- Job: bed a flat battery on a populated circuit board, and push back with about 5 N when the battery is clamped 1.95 mm above the board.
- Datum: board centre, on its top face. Chips are given as centre, then length × width × height, in mm.
- Radio chip: (−4, −0.7), 6 × 6 × 0.9. May be pressed.
- Amplifier: (−2.4, −8.8), 3 × 3 × 0.55. May be pressed.
- Small parts up to about 0.55 high are spread over the rest of the board. May be pressed.
- Motion sensor: (4.8, 0.1), 4.5 × 3 × 0.95. Must bear no load.
- Charger: (−6, 9.8), 3 × 3 × 0.9. Runs warm and needs air.
- Power button: (−7.9, −13), 3.5 × 2.9 × 1.35, turned 16° anticlockwise. Pushed from the −y side.
- Socket feet end at x ±9 on both sides.
- Battery: 20 mm wide, underside flat from about y −13 to 11.
- It must stay put when the battery is changed.
- Quantity: 8,000 a year, for dry rooms.

Five newtons over a few square centimetres is a very low pressure, so the pad is soft self-adhesive foam of about 15 kPa at a 30% squeeze. It is cut on a steel-rule die, which gives one thickness and any outline.

The pad is 17 × 22 mm, which leaves 0.5 mm to the socket feet on each side and about 0.2 mm to the back of the power button. Resting on parts 0.55 mm high, its 2 mm are squeezed to 1.4 mm. Over the 320 mm² left after the cut-outs, 15 kPa gives 4.8 N. Above the taller radio chip 1.05 mm of foam remains, so the battery never meets a hard top.

A bay open to one side stays 1 mm clear of the motion sensor, and one corner is left out with the same gap round the charger. All corners have a 1 mm radius. The adhesive holds the pad on the two chips that may be pressed.

The model, in build123d:

```python
"""Foam pad, not squeezed. x and y are from the board's centre; z = 0 is the pad's adhesive underside, 0.55 above the board's top face."""

from build123d import *

CHIP_H = 0.9
MOTION_SENSOR = (4.8, 0.1, 4.5, 3, 0.95)
CHARGER = (-6, 9.8, 3, 3, CHIP_H)
PAD_W = 17
PAD_L = 22
PAD_R = 1
PAD_T = 2
PAD_GAP = 1  # it is cut back so far from the motion sensor, which bears no load, and from the warm charger


def pad_corners():
    """The pad's outline, with a bay for the motion sensor and a corner left out for the charger."""
    x, y = PAD_W / 2, PAD_L / 2
    bay_x, bay_y, bay_half = MOTION_SENSOR[0] - MOTION_SENSOR[2] / 2 - PAD_GAP, MOTION_SENSOR[1], MOTION_SENSOR[3] / 2 + PAD_GAP
    step_x, step_y = CHARGER[0] + CHARGER[2] / 2 + PAD_GAP, CHARGER[1] - CHARGER[3] / 2 - PAD_GAP
    return [(-x, -y), (x, -y), (x, bay_y - bay_half), (bay_x, bay_y - bay_half), (bay_x, bay_y + bay_half), (x, bay_y + bay_half),
            (x, y), (step_x, y), (step_x, step_y), (-x, step_y)]


with BuildPart() as pad:
    with BuildSketch() as outline:
        Polygon(*pad_corners(), align=None)
        fillet(outline.vertices(), PAD_R)
    extrude(amount=PAD_T)

result = pad.part
```
